This piece holds a flooded motor in the middle of a drone's thruster ring and ties both to the body. Heights are measured on the motor's axis from the ring's edge, positive toward the propeller. The rotor is 25.6 mm across and starts at -4 mm; the motor's fixed post is 9 mm and must be gripped below -9.5 mm. The ring's bore is 33 mm from the axis at the two places, 120 and 240 degrees, where M2 screws hold it at 3 mm height. At 0 degrees the ring has a notch that lets this piece through, 7 mm wide at the edge and 6.6 mm at its end, 9 mm up. Beyond it a flat mount lies 41 mm out, with two M3 screws 14.4 mm apart at 4 mm height, whose tips run on into the ring. A 3.2 mm motor lead leaves there, sloping 22 degrees toward the propeller, in a glued silicone sleeve 4.2 mm across that sits 4 mm deep. A nose cap closes the back with one M2 screw 9.3 mm off the axis; its rim, 30.4 mm across outside and 26.6 mm inside, lies at -12.5 mm. Someone lifting the vehicle by the far side of the ring, 36.7 mm beyond the axis, applies 87 N along the axis, 41 N sideways and 29 N toward the mount, at 19 mm height. Sea water flows through; 6,000 a year.

Thin struts, a stiff barrel and a bored stalk in one piece, 6,000 times a year, make this a pressure die casting in A380. It is conversion coated and painted against the sea.

The barrel is 31.2 mm across and leaves at least 0.4 mm round the rotor after draft. A 4.5 mm bulkhead grips the post, and two 2.5 mm holes in it let water reach the rear bearing and air leave the nose.

The stalk carries the lift. Near the foot it is about 6.2 x 9.8 mm, less the 3.6 mm lead bore. With a 72 mm lever, 87 N gives about 76 MPa and 41 N sideways about 48 MPa. The 29 N toward the mount, some 15 mm above the stalk's middle, adds about 5 MPa. Together that is about 129 MPa, against a yield near 160. Toward the barrel the stalk deepens.

The two struts are only 2.6 mm thick in the flow and spread at their tips, where M2 threads need metal. The tips follow the ring's bore with 0.05 mm of play and so centre it. The foot is faced after casting, because it sets the thruster's angle.

The model, in CadQuery:

```python
"""Motor housing."""

import math
import cadquery as cq

SIDES = (1, -1)
THROAT_R = 32
THROAT_Z = 29
RIM_R = 35.2
RIM_T = 2.1
STRUTS = (120, 240)
POD_TOP, POD_SEAM, NACELLE_R, NACELLE_BORE = 9, -12.5, 15.6, 13.6
BULKHEAD = (-14, -9.5)
NOSE = [(15.2, -12.5), (13.8, -20), (10.3, -26), (6, -30), (0, -33)]
NOSE_SCREW = -9.3
DUCT_SCREW_Z = 3
STRUT_LOW, STRUT_FIT, STRUT_THREAD = 0.5, 0.05, 4  # the struts' tips, which centre the duct
STALK_T, FOOT_X, FOOT_HALF, FOOT_LOW, FOOT_SCREW, FOOT_Z = 6.4, 41, 10, -1, 7.2, 4
FLUSH_D, FLUSH_R = 2.5, 9.3  # holes in the bulkhead that let water to the thrust face, and air out of the nose
LEAD_D = 3.6
LEAD_SLOPE = 22
GROMMET = (4.2, 3.2, -4, 7)  # outside, bore, ends
POST_D = 9


def tan(degrees):
    return math.tan(math.radians(degrees))


def turned(*points):
    """A round piece about z, from its half section."""
    return cq.Workplane("XZ").polyline(points).close().revolve(360, (0, 0, 0), (0, 1, 0))


def tapped(d, pitch, depth, x, z):
    """A blind tapped hole along x, into the face at x: thread at its full size, then the drill's end."""
    core, end = (d - pitch) / 2, depth + 2 * pitch
    return (
        cq.Workplane("XZ", origin=(x, 0, z))
        .polyline([(1, 0), (1, d / 2), (-depth, d / 2), (-depth, core), (-end, core), (-end - core * tan(31), 0)])
        .close()
        .revolve(360, (0, 0, 0), (1, 0, 0))
    )


def bore_at(z):
    """The duct's inner radius on the motor's side of its throat."""
    return RIM_R - RIM_T + (THROAT_R - RIM_R + RIM_T) * (z - 0.8) / (THROAT_Z - 0.8)


def lead_plane():
    """Where the motor's lead leaves the foot, looking along its bore."""
    slope = math.radians(LEAD_SLOPE)
    return cq.Plane(origin=(FOOT_X, 0, FOOT_Z + 0.6), xDir=(0, 1, 0), normal=(math.cos(slope), 0, math.sin(slope)))


def both_sides(plan, t=0.0):
    """The whole plan from its half, thinned by t on each side."""
    return [(x, y - t) for x, y in plan] + [(x, t - y) for x, y in plan[::-1]]


def strut(plan, deep, root, tip):
    """A strut along x: its half plan at the top, thinning downward, swept from root to tip."""
    blade = (
        cq.Workplane("XY", origin=(0, 0, POD_TOP))
        .polyline(both_sides(plan))
        .close()
        .workplane(offset=-deep)
        .polyline(both_sides(plan, deep * tan(1.3)))
        .close()
        .loft()
    )
    side = (
        cq.Workplane("XZ")
        .polyline([(10, POD_TOP + 1), (10, root[1]), root, tip, (45, tip[1]), (45, POD_TOP + 1)])
        .close()
        .extrude(12, both=True)
    )
    return blade.intersect(side)


# The cone of the duct's bore, which the struts' tips follow.
strut_reach = turned(
    (0, -10), (bore_at(-10) - STRUT_FIT, -10), (bore_at(POD_TOP + 1) - STRUT_FIT, POD_TOP + 1), (0, POD_TOP + 1)
)
thin = (
    strut([(14, 1.3), (26, 1.3), (34, 5.2)], 18, (15, -8.6), (32.5, STRUT_LOW))
    .intersect(strut_reach)
    .cut(tapped(2, 0.4, STRUT_THREAD, bore_at(DUCT_SCREW_Z) - STRUT_FIT, DUCT_SCREW_Z))
)

housing = turned(
    (0, BULKHEAD[0]),
    (12.9, BULKHEAD[0]),
    (13.2, POD_SEAM + 0.15),
    (NOSE[0][0], POD_SEAM + 0.15),
    (NACELLE_R, POD_TOP),
    (0, POD_TOP),
)
for a in STRUTS:
    housing = housing.union(thin.rotate((0, 0, 0), (0, 0, 1), a))

# The stalk, its gusset and the foot
stalk = strut(
    [(13.5, STALK_T / 2), (FOOT_X - 2, STALK_T / 2)], 23, (14.6, POD_SEAM + 0.3), (35.5, FOOT_LOW + 0.2)
)
gusset = (
    cq.Workplane("XY", origin=(0, 0, POD_TOP))
    .polyline(both_sides([(24, 2.8), (31, 8.6), (32.3, 3)]))
    .close()
    .workplane(offset=-2.5)
    .polyline(both_sides([(24, 2.8), (30.9, 8.6), (32.2, 3)], 0.1))
    .close()
    .loft()
)
foot = (
    cq.Workplane("XY", origin=(FOOT_X - 2.25, 0, POD_TOP))
    .rect(4.5, 2 * FOOT_HALF)
    .workplane(offset=FOOT_LOW - POD_TOP)
    .center(0.125, 0)
    .rect(4.25, 2 * FOOT_HALF - 0.5)
    .loft()
)
housing = housing.union(stalk).union(gusset).union(foot)

housing_bore = (
    cq.Workplane("XZ")
    .moveTo(0, BULKHEAD[1])
    .lineTo(NACELLE_BORE - 1.3, BULKHEAD[1])
    .threePointArc((NACELLE_BORE - 0.73, BULKHEAD[1] + 0.24), (NACELLE_BORE - 0.5, BULKHEAD[1] + 0.8))
    .lineTo(NACELLE_BORE, POD_TOP)
    .lineTo(0, POD_TOP)
    .close()
    .revolve(360, (0, 0, 0), (0, 1, 0))
)
housing = housing.cut(housing_bore)

# Holes through the bulkhead: the motor's post, the nose's screw and the flushing holes
bulkhead_holes = (
    cq.Workplane("XY", origin=(0, 0, BULKHEAD[0] - 1))
    .circle(POST_D / 2)
    .pushPoints([(NOSE_SCREW, 0)])
    .circle(1)
    .pushPoints([(0, s * FLUSH_R) for s in SIDES])
    .circle(FLUSH_D / 2)
    .extrude(BULKHEAD[1] - BULKHEAD[0] + 2)
)
foot_screws = (
    cq.Workplane("YZ", origin=(FOOT_X + 1, 0, FOOT_Z))
    .pushPoints([(s * FOOT_SCREW, 0) for s in SIDES])
    .circle(1.5)
    .extrude(-6)
)
lead = cq.Workplane(lead_plane()).workplane(offset=2).circle(LEAD_D / 2).extrude(-33.5)
grommet = cq.Workplane(lead_plane()).workplane(offset=2).circle(GROMMET[0] / 2).extrude(GROMMET[2] - 2)

result = housing.cut(bulkhead_holes).cut(foot_screws).cut(lead).cut(grommet)
```
